We need a cover for the chain housing at each end of a solar panel cleaning robot. The housing is a shell of 2 mm sheet, open on one side. Measured from the rear face of its back plate, the rim of the opening is at 52 mm and the chain drive reaches 47 mm. The shell's outer corners are at (±176, -12), (±176, 70) and (±31, 238). Its floor is at -12 under both sides and steps up to +2 between x = ±128. Each sloping side has two 5 mm holes, 126 mm apart about its middle, 43 mm from the back plate. In one of the housings, nuts stand inside the top wall as far as 38 mm from the back plate. The cover keeps out rain and dust from above and the sides; water may drain at the floor. Contractors take it off outdoors to reach the chain. 600 a year.

The cover has to seal on five sides, drain at the sixth and clear a drive that reaches 47 mm. I make it a shallow tray of 1.5 mm 5052, laser-cut and folded, which needs no tooling at this volume. Its face lies flush with the shell's rim, so its inside is at 50.5 mm and clears the drive by 3.5.

Five flanges fold inward and stand 1 mm inside the shell's wall. That gap takes a 1.5 mm foam strip, squeezed to 1. The flanges don't meet at the four upper corners: each has a notch 3 mm deep and 2 to 2.5 mm wide at its mouth, which goes through the face and, left open, would let rain in behind the foam. All four are filled with polyurethane sealant, flush with the flanges, before the foam goes on. The bottom edge has no flange and stops 0.5 mm above the floor, so water gets out.

Without a grip the cover couldn't be pulled off by hand: the foam holds it, its face is flush and a 0.5 mm gap takes no fingertip. So the middle of the bottom edge has a tab 60 mm wide, folded 15 mm outward between two relief cuts, with its underside level with the edge and its corners rounded. The cuts are 2 mm wide and 4 mm high, and open only at the bottom edge, where water may drain.

The flanges are 18 mm deep, which puts the shell's screw holes well inside them: four 6 mm holes take M4 rivet nuts, and no loose nut can fall into the chain. The top flange is only 11 mm deep. It ends 41 mm from the back plate, 3 mm clear of the nuts there.

The part in OpenSCAD (millimetres):

```openscad
// Housing cover.

$fn = 96;
eps = 0.01;

HOUSING_HALF = 176;
HOUSING_TOP_HALF = 31;
HOUSING_TOP = 238;
HOUSING_SHOULDER = 70;
HOUSING_T = 52;
HOUSING_BOTTOM = 2;
FOOT_DROP = 14;
FOOT_W = 34;
FOOT_Y = HOUSING_BOTTOM - FOOT_DROP;
FOOT_IN = HOUSING_HALF - FOOT_W;
BAND_T = 2;
COVER_T = 1.5;
COVER_FLANGE = 18;
COVER_TOP_FLANGE = 11;
COVER_GAP = 0.5;
COVER_SCREW_Z = 43;
COVER_SCREW_PITCH = 126;
RIVET_NUT_D = 6;
GASKET_T = 1;
// the tab that the cover is pulled out by
PULL_W = 60;
PULL_OUT = 15;
PULL_R = 5;
// the cuts beside its bend
RELIEF_W = 2;
RELIEF_H = 4;
COVER_EDGE = HOUSING_BOTTOM + BAND_T + COVER_GAP;

// The closed path moved to its left; by has one distance for each side.
function inset(path, by) =
    let (
        n = len(path),
        along = [for (i = [0 : n - 1])
            let (d = path[(i + 1) % n] - path[i]) d / norm(d)],
        start = [for (i = [0 : n - 1])
            path[i] + by[i] * [-along[i].y, along[i].x]]
    )
    [for (i = [0 : n - 1])
        let (h = (i + n - 1) % n)
        start[h] + along[h] * (cross(start[i] - start[h], along[i]) / cross(along[h], along[i]))];

function arc(c, r, from, to, steps = $fn / 4) =
    [for (i = [0 : steps])
        let (a = from + (to - from) * i / steps) c + r * [cos(a), sin(a)]];

function heading(a, b) = atan2(b.y - a.y, b.x - a.x);

// Section of a sheet with its outer corner at the origin, legs along +x and +y,
// and inner bend radius r.
module bent_section(leg_x, leg_y, t, r) {
    c = [r + t, r + t];
    polygon(concat(
        [[leg_x, 0], [leg_x, t]],
        arc(c, r, 270, 180),
        [[t, leg_y], [0, leg_y]],
        arc(c, r + t, 180, 270)
    ));
}

BAND_PATH = [
    [HOUSING_HALF, FOOT_Y], [HOUSING_HALF, HOUSING_SHOULDER], [HOUSING_TOP_HALF, HOUSING_TOP],
    [-HOUSING_TOP_HALF, HOUSING_TOP], [-HOUSING_HALF, HOUSING_SHOULDER], [-HOUSING_HALF, FOOT_Y]
];
FLOOR_KINKS = [
    [-FOOT_IN, FOOT_Y], [FOOT_DROP - FOOT_IN, HOUSING_BOTTOM],
    [FOOT_IN - FOOT_DROP, HOUSING_BOTTOM], [FOOT_IN, FOOT_Y]
];
COVER_OUTLINE = inset(
    concat(BAND_PATH, FLOOR_KINKS),
    [for (i = [0 : 9]) i < 5 ? BAND_T + GASKET_T + 2 * COVER_T : BAND_T + COVER_GAP]
);
COVER_FLANGES = [COVER_FLANGE, COVER_FLANGE, COVER_TOP_FLANGE, COVER_FLANGE, COVER_FLANGE];

module flange(a, b, deep) {
    translate([a.x, a.y, HOUSING_T])
        rotate([0, 0, heading(a, b)])
            rotate([90, 0, 90])
                linear_extrude(norm(b - a))
                    translate([-2 * COVER_T, 0])
                        mirror([0, 1])
                            bent_section(3 * COVER_T, deep, COVER_T, COVER_T);
}

// Two holes on each slope of the band.
module cover_screws() {
    for (i = [1, 3], k = [-1, 1]) {
        a = BAND_PATH[i];
        b = BAND_PATH[i + 1];
        middle = (a + b) / 2;
        translate([middle.x, middle.y, COVER_SCREW_Z])
            rotate([0, 0, heading(a, b)])
                translate([k * COVER_SCREW_PITCH / 2, BAND_T + GASKET_T + COVER_T + eps, 0])
                    rotate([90, 0, 0])
                        cylinder(d = RIVET_NUT_D, h = COVER_T + 2 * eps);
    }
}

module pull_tab() {
    bottom = HOUSING_T - COVER_T;
    top = HOUSING_T + PULL_OUT;
    intersection() {
        translate([-PULL_W / 2, COVER_EDGE, bottom])
            rotate([90, 0, 90])
                linear_extrude(PULL_W)
                    bent_section(2 * RELIEF_H, top - bottom, COVER_T, COVER_T);
        // rounded outer corners
        translate([0, COVER_EDGE + 2 * RELIEF_H + eps, 0])
            rotate([90, 0, 0])
                linear_extrude(2 * RELIEF_H + 2 * eps)
                    hull() {
                        for (x = [-1, 1])
                            translate([x * (PULL_W / 2 - PULL_R), top - PULL_R])
                                circle(PULL_R);
                        translate([-PULL_W / 2, bottom - eps])
                            square([PULL_W, COVER_T]);
                    }
    }
}

module cover() {
    difference() {
        union() {
            translate([0, 0, HOUSING_T - COVER_T])
                linear_extrude(COVER_T)
                    polygon(COVER_OUTLINE);
            // sealant fills the notches between them
            for (i = [0 : len(COVER_FLANGES) - 1])
                flange(COVER_OUTLINE[i], COVER_OUTLINE[i + 1], COVER_FLANGES[i]);
        }
        cover_screws();
        // room for the tab's bend and its relief cuts
        translate([0, COVER_EDGE, HOUSING_T])
            cube([PULL_W + 2 * RELIEF_W, 2 * RELIEF_H, 3 * COVER_T], center = true);
    }
    pull_tab();
}

cover();
```
